- Covers a lift shaft on top of a robot's cage, steadies its bearing blocks and carries two guide rods and a lamp.
- Datum: front end, on the shaft's centre line, level with the supports' tops; x rearward, in mm.
- Supports, 25.4 square, M5: x = 14 and 727.5.
- Bearing blocks, 60.5 wide, M5 threads in both sides: x = 79.3 and 332.7, 21.2 below.
- Guide rods, 7.9 in diameter, 20.5 towards the robot's middle: x = 272.5 and 399.5. Their holders take M4 screws 8.8 ahead of and 16.6 behind each rod, 22.2 below.
- A chain 7.9 wide leaves towards the robot's middle at x = 530.8, its top 10.5 below.
- A hood is riveted on at x = 532, 21 towards the middle.
- Lamp stem, 22 in diameter: x = 679.
- Load: 100 N sideways at each rod. Two a year.

It has to cover the shaft from above and grip the blocks from both sides, which makes it a channel open below. At two a year, a laser-cut blank folded twice needs no tooling. I use 1.5 mm 5052, which folds without cracking at an inside radius of 1.5 mm.

The blocks set the width: 60.5 mm inside, 63.5 outside. The legs come down 50.8 mm, past the blocks' screws and the rod holders. The length of 742 mm takes in both supports.

Sideways the whole width resists, so 100 N at a rod hardly stresses the channel as a beam. The rod's holder hangs on the inner leg alone, though, and bends it at the fold: 100 N x 22.2 mm, spread over some 70 mm of leg, gives about 85 MPa, and 5052-H32 yields at about 190 MPa. The thin sheet keeps the part near 0.5 kg.

The chain needs a way out, so the inner leg has a notch 20 mm wide that ends 3.2 mm above the chain. The outer leg stays whole there. The holes for the rods and the lamp have 0.5 mm of play. All holes are cut in the flat, before folding.

CAD program (build123d, mm):

```python
"""Top beam left."""

from build123d import *

INCH = 25.4
X, Y, Z = Vector(1, 0, 0), Vector(0, 1, 0), Vector(0, 0, 1)
BASE = (Align.CENTER, Align.CENTER, Align.MIN)
SIDES = {-1: "left", 1: "right"}
CLEAR = {3: 3.4, 4: 4.5, 5: 5.5, 6: 6.6}
RIVET_HOLE = 4.1
QUARTER = 6.35
TUBE = INCH
HALF = TUBE / 2
RAIL_Y = 292.0  # from the robot's middle to the shaft's centre line
FRONT_X = HALF
MIDDLE_X = 539.5
LEVELS = LOW_Z, MID_Z, TOP_Z = 17 * INCH, 34 * INCH, 50 * INCH
CAGE_TOP = TOP_Z + HALF
FLANGE = 1.6
END_PLAY = 0.2
LIFT_HUB = (13.0, 3.2)
LIFT_X = (96.0, 398.0)
HUB_TO_WALL = LIFT_HUB[0] + END_PLAY + FLANGE
BLOCK_T = 19.05
BLOCK_SCREW_Z = 1325.0
BLOCK_X = (LIFT_X[0] + HUB_TO_WALL + BLOCK_T / 2, LIFT_X[1] - HUB_TO_WALL - BLOCK_T / 2)
PLATE_X = MIDDLE_X + HALF
CROSS_X = PLATE_X + QUARTER + END_PLAY + LIFT_HUB[0]
TOP_BEAM_X, TOP_BEAM_W, TOP_BEAM_H, TOP_BEAM_T = (41.0, 783.0), 63.5, 50.8, 1.5
STAND_X, STAND_H = (55.0, 768.5), 63.5
TOP_BEAM_Z = CAGE_TOP + STAND_H + TOP_BEAM_T
CHAIN_NOTCH, HOOD_RIVET = (20.0, 42.0), (573.0, 271.0)
LAMP_X = 720.0
LAMP_STEM = 22.0
ROD_D = 7.9
ROD_X = (21.5, 313.5, 440.5)
ROD_OFFSET = 9.7
HOLDER_Z = 1324.0
HOLDER_SCREWS = (FRONT_X - ROD_X[0], FRONT_X + INCH - ROD_X[0])


def along(point, way, x=None):
    """A place whose z runs along way."""
    way = Vector(way).normalized()
    return Plane(Vector(point), x_dir=x or (X if abs(way.X) < 0.5 else Z if abs(way.Z) < 0.5 else Y), z_dir=way).location


def block(xs, ys, zs, mode=Mode.ADD):
    with Locations((min(xs), min(ys), min(zs))):
        Box(*(max(v) - min(v) for v in (xs, ys, zs)), align=Align.MIN, mode=mode)


def boss(points, way, d, length, mode=Mode.ADD):
    with Locations(*[along(p, way) for p in points]):
        Cylinder(d / 2, length, align=BASE, mode=mode)


def drill(points, way, d, depth):
    boss(points, way, d, depth, Mode.SUBTRACT)


def shaped(points, plane=Plane.XY, radius=0.0):
    """A sketch through points (u, v) or (u, v, corner radius)."""
    if sum(a[0] * b[1] - a[1] * b[0] for a, b in zip(points, [*points[1:], points[0]])) < 0:
        points = points[::-1]
    with BuildSketch(plane) as outline:
        Polygon(*[p[:2] for p in points], align=None)
        for p in points:
            if r := p[2] if len(p) > 2 else radius:
                fillet(outline.vertices().sort_by_distance((*p[:2], 0))[0], r)
    return outline.sketch


def folded(line, thickness, length, radius):
    """Sheet along x whose section follows line (y, z), the thickness lying to its left."""
    ways = [(Vector(*b) - Vector(*a)).normalized() for a, b in zip(line, line[1:])]
    near, far = [], []
    for point, a, b in zip(line, [ways[0], *ways], [*ways, ways[-1]]):
        shift, turn = Z.cross(a + b) * (thickness / (1 + a.dot(b))), a.cross(b).Z
        near.append((*point, (radius + thickness * (turn > 0)) * (abs(turn) > 0.01)))
        far.append((point[0] + shift.X, point[1] + shift.Y, (radius + thickness * (turn < 0)) * (abs(turn) > 0.01)))
    extrude(shaped(near + far[::-1], Plane.YZ), length)


TOP_BEAM_LINE = [(TOP_BEAM_W / 2, -TOP_BEAM_H), (TOP_BEAM_W / 2, 0), (-TOP_BEAM_W / 2, 0), (-TOP_BEAM_W / 2, -TOP_BEAM_H)]
ROD_Y = RAIL_Y - TOP_BEAM_W / 2 + TOP_BEAM_T + ROD_OFFSET


def top_beam(s):
    """The channel over an upper shaft; s is the side that its outer leg is on. z = 0 is its top face, 1.5 above the supports' tops."""
    start, half = TOP_BEAM_X[0], TOP_BEAM_W / 2
    folded(TOP_BEAM_LINE, TOP_BEAM_T, TOP_BEAM_X[1] - start, TOP_BEAM_T)
    drill([(x - start, 0, 0) for x in STAND_X], -Z, CLEAR[5], TOP_BEAM_T)
    drill([(HOOD_RIVET[0] - start, s * (HOOD_RIVET[1] - RAIL_Y), 0)], -Z, RIVET_HOLE, TOP_BEAM_T)
    drill([(x - start, s * (ROD_Y - RAIL_Y), 0) for x in ROD_X[1:]], -Z, ROD_D + 0.5, TOP_BEAM_T)
    drill([(x - start, -half, BLOCK_SCREW_Z - TOP_BEAM_Z) for x in BLOCK_X], Y, CLEAR[5], TOP_BEAM_W)
    drill([(x + k - start, -s * half, HOLDER_Z - TOP_BEAM_Z) for x in ROD_X[1:] for k in HOLDER_SCREWS], Y * s, CLEAR[4], TOP_BEAM_T)
    block([CROSS_X - start + k * CHAIN_NOTCH[0] / 2 for k in SIDES], (-s * half, -s * (half - 2)), (-TOP_BEAM_H, CHAIN_NOTCH[1] - TOP_BEAM_H), Mode.SUBTRACT)


with BuildPart() as beam:
    top_beam(-1)
    drill([(LAMP_X - TOP_BEAM_X[0], 0, 0)], -Z, LAMP_STEM + 0.5, TOP_BEAM_T)

result = beam.part
```
